A servo in a figure's chest swings the arm through a separate shaft with its own bearings. This part passes the torque between them and nothing else.

Heights are from the face of the servo's horn, along the common axis.
- Horn: 31 mm across, with a centring boss 9.98 mm in diameter and 1.5 mm high, and four M3 threads 5.6 mm deep on a 24 mm circle.
- Shaft: stainless, with a hexagon 9.96 mm across flats from 3.5 to 10.5 mm; its tip starts at 2.5 mm and an 18 mm collar at 10.5 mm.
- The shaft must stay free to shift at least 0.7 mm each way.
- Bore around it: 33 mm up to 8.5 mm, then at least 25 mm.
- Torque: 5 N m steady, 12 N m peak, both ways.
- 48 a year, indoors, greased.

The torque has to cross a joint that slides, so I keep the shaft's hexagon and broach a matching one, 10 mm across flats, right through the hub. The same flats fit over the horn's round boss and centre the hub, which saves a second bore.

It is turned from C45. The shaft is stainless, and stainless sliding on stainless tends to gall. Blackening is enough protection indoors.

A 31 mm flange, 5 mm thick, takes four M3 screws; at the peak each carries 12 N m / (4 × 12 mm) = 250 N. Above it an 18 mm neck leaves 3.2 mm of wall at the hexagon's corners and just clears the screw heads.

The hub ends at 9.5 mm, 1 mm short of the shaft's collar, and the shaft's tip stays 1 mm off the boss. About 6 mm of hexagon remains engaged. A cone at the mouth leads the shaft in.

The part in CadQuery (millimetres):

```python
"""Swing hub. z = 0 is the face of the servo's case; the horn's face, on which the hub sits, is at z = 6."""

import math
import cadquery as cq

HORN, HIGH, CIRCLE, PILOT = 31, 6, 24, 10
LEAD_IN = 0.5
SWING_HUB = [(HORN, HIGH, 11), (18, 11, 15.5)]

(flange, bottom, step), (collar, _, top) = SWING_HUB
across = PILOT
c = 0.5  # chamfer on each edge that stands out

# The outline (radius, z)
outline = [
    (0, bottom),
    (flange / 2 - c, bottom),
    (flange / 2, bottom + c),
    (flange / 2, step - c),
    (flange / 2 - c, step),
    (collar / 2, step),
    (collar / 2, top - c),
    (collar / 2 - c, top),
    (0, top),
]

lead_in = cq.Workplane(
    obj=cq.Solid.makeCone(
        across / 2 - LEAD_IN,
        across / 2 + LEAD_IN,
        2 * LEAD_IN,
        pnt=cq.Vector(0, 0, top - 2 * LEAD_IN),
    )
)

hub = (
    cq.Workplane("XZ")
    .polyline(outline)
    .close()
    .revolve(360, (0, 0, 0), (0, 1, 0))
    .copyWorkplane(cq.Workplane("XY"))
    .polygon(6, across / math.cos(math.radians(30)))
    .extrude(top, combine="cut")
    .polarArray(CIRCLE / 2, 45, 360, 4)
    .circle(3.4 / 2)
    .extrude(top, combine="cut")
    .cut(lead_in)
)

result = hub
```
